- Covers the front and left side of a low warehouse cart, below its fixed deck. Another cover closes the rear and right.
- Datum: floor under the cart's middle; x rearward, y to the right. Body outline 950 x 650 mm, corners R125.
- It must come off with the deck (underside z = 290) in place, and bare the left wheel and the front left scanner.
- Scanner: at x = -406, y = -256, a 62 mm square body turned 45 degrees, z = 183 to 283, looking out above z = 230.
- Six fixing points at z = 48: y = -325 at x = ±130 and ±290; x = -475 at y = ±140. M5 screws there also hold a bumper rail outside. They enter steel tabs that end 5 mm inside the outline; shims 1 to 3 mm thick fill the gap behind the cover.
- Three M5 posts end at z = 215: (-366, 0), (-290, -226), (290, -226).
- The waist, a cover 766 x 478 mm at its foot, stands on this one's top and reaches up to the deck. Its 3 mm flange lies under the same post screws, which are reached from inside.
- Charging contacts behind the front, on a block of 172 x 68 mm, middle at z = 162; 166 x 62 mm of it must show. A bumper lead passes low at y = -22.
- Inside, equipment is lifted out through an opening of about 700 x 420 mm.
- Trolleys scrape it. 100 a year.

The cover can't lift under a fixed deck, so it must slide out sideways. I end it at the front right and rear left corners, at 45 degrees. There the outline runs parallel to a diagonal pull toward the front left, so nothing hooks.

The three post screws sit in 6.6 mm slots that run inward at 45 degrees and open into the bay. They are slackened, not removed. The six low holes are 9 mm wide, which takes up the scatter of a formed sheet.

ABS, 3 mm thick, gives way to a scrape and springs back. Vacuum forming needs one cheap mould, which suits 100 a year of a shell this size. The sheet thins as it stretches: with both covers formed as one tub and cut apart, 0.60 m² of plan becomes 1.14 m² of shell, so an average wall of 3 mm takes a sheet of about 6 mm. It asks for draft, so the walls lean 1.2 degrees, and for a soft top edge of R12.

The walls run from z = 39 to a shoulder at 218, below the scanner's view. The shoulder is cut away round the scanner's body. Windows for the charging contacts and the lead, the latter open below, are routed afterwards.

The model, in FreeCAD:

```python
"""Skirt."""

import math
import FreeCAD as App
import Part
from FreeCAD import Vector

X, Y, Z = Vector(1, 0, 0), Vector(0, 1, 0), Vector(0, 0, 1)
SIDES = (-1, 1)  # left and right, or front and rear
CLEAR = {3: 3.4, 4: 4.5, 5: 5.5, 6: 6.6, 8: 9, 10: 11, 12: 13.5}  # ISO 273 medium


def grid(dx, dy, x=0, y=0):
    """The corners of a rectangle about (x, y); two points if one side is 0."""
    return sorted({(x + i * dx / 2, y + j * dy / 2) for i in SIDES for j in SIDES})


LENGTH, WIDTH, CORNER_R = 950, 650, 125
CORNER_X, CORNER_Y = LENGTH / 2 - CORNER_R, WIDTH / 2 - CORNER_R
BUMPER_Z = 48
EDGE_LEAD_Y = 22
EDGE_LEAD_HOLE = 8
SKIRT_Z0, SKIRT_Z1, SKIRT_EDGE_R, COVER_T = 39, 218, 12, 3
SKIRT_DRAFT = 1.2
SKIRT_LEAN = math.tan(math.radians(SKIRT_DRAFT))
WAIST_R = 15
BAY_L, BAY_W, BAY_CHAMFER = 704, 426, 22  # the opening inside the waist
SCANNER_X = 406
SCANNER_Y = 256
SCANNER_W = 62
SCANNER_WELL_X, SCANNER_WELL_INSET = 358, 9
SKIRT_WAY, SKIRT_GAP = Vector(1, 1, 0).normalize(), 1  # the skirt parts at the two corners without a scanner, and its rear half draws off this way
CHARGE_W, CHARGE_H, CHARGE_Z = 166, 62, 162
RAIL_SIDE_SCREWS = [(Vector(x, side * WIDTH / 2, BUMPER_Z), Y * side) for side in SIDES for x in (130, 290)]
RAIL_END_SCREWS = [(Vector(LENGTH / 2, side * 140, BUMPER_Z), X) for side in SIDES]
RAIL_SCREWS = [(App.Rotation(Z, turn).multVec(at), App.Rotation(Z, turn).multVec(way))
               for turn in (180, 0) for at, way in RAIL_SIDE_SCREWS + RAIL_END_SCREWS]
COVER_PILLARS, COVER_SLOT_L = [Vector(x, y, 0) for x, y in grid(732, 0) + grid(580, 452)], 30
WINDOW_R = 3.5
SKIRT_WINDOWS = [(0, CHARGE_Z, CHARGE_W, CHARGE_H),
                 (-EDGE_LEAD_Y, BUMPER_Z - 7, EDGE_LEAD_HOLE + 6, 24)]  # the last is open below, for the bumper's lead


def prism(points, z, height):
    """An upright prism on a polygon."""
    corners = [Vector(p[0], p[1], z) for p in points]
    return Part.Face(Part.makePolygon(corners + corners[:1])).extrude(Z * height)


def round_edges(shape, way, r):
    """Fillet the edges that run along the way."""
    edges = [e for e in shape.Edges if abs(e.tangentAt(e.FirstParameter).dot(way)) > 0.999]
    return shape.makeFillet(r, edges)


def outline(inset, z, height):
    """The body's plan, drawn in by inset."""
    length, width = LENGTH - 2 * inset, WIDTH - 2 * inset
    return round_edges(Part.makeBox(length, width, height, Vector(-length / 2, -width / 2, z)), Z, CORNER_R - inset)


def waist(length, width, cut_off, r, z, height):
    """A rectangle with its two scanner corners cut off."""
    a, b, c = length / 2, width / 2, cut_off
    plan = [(a, -b), (a, b - c), (a - c, b), (-a, b), (-a, c - b), (c - a, -b)]
    return round_edges(prism(plan, z, height), Z, r)


def skirt_form(inset):
    """The skirt as a solid, drawn in by inset; it has the body's full size at the bumper's middle."""
    z0, z1 = SKIRT_Z0, SKIRT_Z1 - inset
    r = SKIRT_EDGE_R - inset
    draft = math.radians(SKIRT_DRAFT)

    def flank(z):
        return CORNER_R - inset - (z - BUMPER_Z) * SKIRT_LEAN

    def point(x, z):
        return Vector(CORNER_X + x, CORNER_Y, z)

    # the rounded shoulder touches the leaning flank and the flat top
    cx, cz = flank(z1 - r) - r / math.cos(draft), z1 - r
    low, middle, high = [point(cx + r * math.cos(t), cz + r * math.sin(t))
                         for t in (draft, (draft + math.pi / 2) / 2, math.pi / 2)]
    lines = Part.makePolygon([high, point(0, z1), point(0, z0), point(flank(z0), z0), low])
    section = Part.Face(Part.Wire(lines.Edges + [Part.Arc(low, middle, high).toShape()]))

    centre = Vector(CORNER_X, CORNER_Y, 0)
    corner = section.revolve(centre, Z, 90)
    end_wall = section.extrude(Y * -CORNER_Y)
    side_wall = section.rotated(centre, Z, 90).extrude(X * -CORNER_X)
    core = Part.makeBox(CORNER_X, CORNER_Y, z1 - z0, Vector(0, 0, z0))
    form = corner.multiFuse([end_wall, side_wall, core]).removeSplitter()
    form = form.fuse(form.mirror(Vector(0, 0, 0), Y)).removeSplitter()
    return form.fuse(form.mirror(Vector(0, 0, 0), X)).removeSplitter()


def scanner_well(end):
    """The opening in the skirt's shoulder round a scanner; behind the scanner it runs on into the bay."""
    reach = (SCANNER_W / 2 + 3) * math.sqrt(2)

    def flank(x, side):
        return (x, SCANNER_Y + side * reach + x - SCANNER_X)

    inner = BAY_L / 2 - 2 * BAY_CHAMFER - WAIST_R
    corners = [flank(inner, 1), flank(inner, -1), flank(LENGTH / 2, -1), (LENGTH / 2, WIDTH / 2), (SCANNER_WELL_X, WIDTH / 2), flank(SCANNER_WELL_X, 1)]
    z, height = SKIRT_Z1 - SKIRT_EDGE_R, 2 * SKIRT_EDGE_R
    well = prism([(end * x, end * y) for x, y in corners], z, height)
    well = well.common(outline(SCANNER_WELL_INSET, z, height))
    return round_edges(well, Z, 4)


def on_skirt(end, point):
    return end * SKIRT_WAY.dot(point) > 0 if abs(point.x) > CORNER_X else end * point.y > 0


def cover_slots(end):
    """Open toward the bay, so that a half slides out from under the slackened screws."""
    r = CLEAR[6] / 2
    lines = Part.makePolygon([Vector(0, -r, 0), Vector(COVER_SLOT_L, -r, 0), Vector(COVER_SLOT_L, r, 0), Vector(0, r, 0)])
    arc = Part.Arc(Vector(0, r, 0), Vector(-r, 0, 0), Vector(0, -r, 0)).toShape()
    slot = Part.Face(Part.Wire(lines.Edges + [arc])).extrude(Z * 3 * COVER_T)
    turn = App.Rotation(X, SKIRT_WAY * -end)
    return [slot.transformed(App.Placement(p + Z * (SKIRT_Z1 - 2 * COVER_T), turn).toMatrix())
            for p in COVER_PILLARS if on_skirt(end, p)]


def skirt_seams(end):
    """Where a half ends: a point over the centre of each corner's radius, and the way out from there."""
    return [(Vector(side * CORNER_X, -side * CORNER_Y, 0) + SKIRT_WAY * (end * SKIRT_GAP / 2), SKIRT_WAY.cross(Z) * side) for side in SIDES]


end = -1

(a, out_a), (b, out_b) = skirt_seams(end)
skirt = skirt_form(0).cut(skirt_form(COVER_T))
skirt = skirt.cut(waist(BAY_L, BAY_W, BAY_CHAMFER, WAIST_R, SKIRT_Z1 - 2 * COVER_T, 3 * COVER_T))
half = [a + out_a * WIDTH, a, b, b + out_b * WIDTH, SKIRT_WAY * (end * LENGTH)]
skirt = skirt.common(prism(half, 0, SKIRT_Z1 + 1))
skirt = skirt.cut(scanner_well(end))
for slot in cover_slots(end):
    skirt = skirt.cut(slot)
for y, z, w, h in SKIRT_WINDOWS:
    window = Part.makeBox(20, w, h, Vector(end * LENGTH / 2 - 10, y - w / 2, z - h / 2))
    skirt = skirt.cut(round_edges(window, X, WINDOW_R))
for at, way in RAIL_SCREWS:
    if on_skirt(end, at):
        skirt = skirt.cut(Part.makeCylinder(CLEAR[8] / 2, 2 * COVER_T, at + way, way * -1))

result = skirt.removeSplitter()
Part.show(result)
```
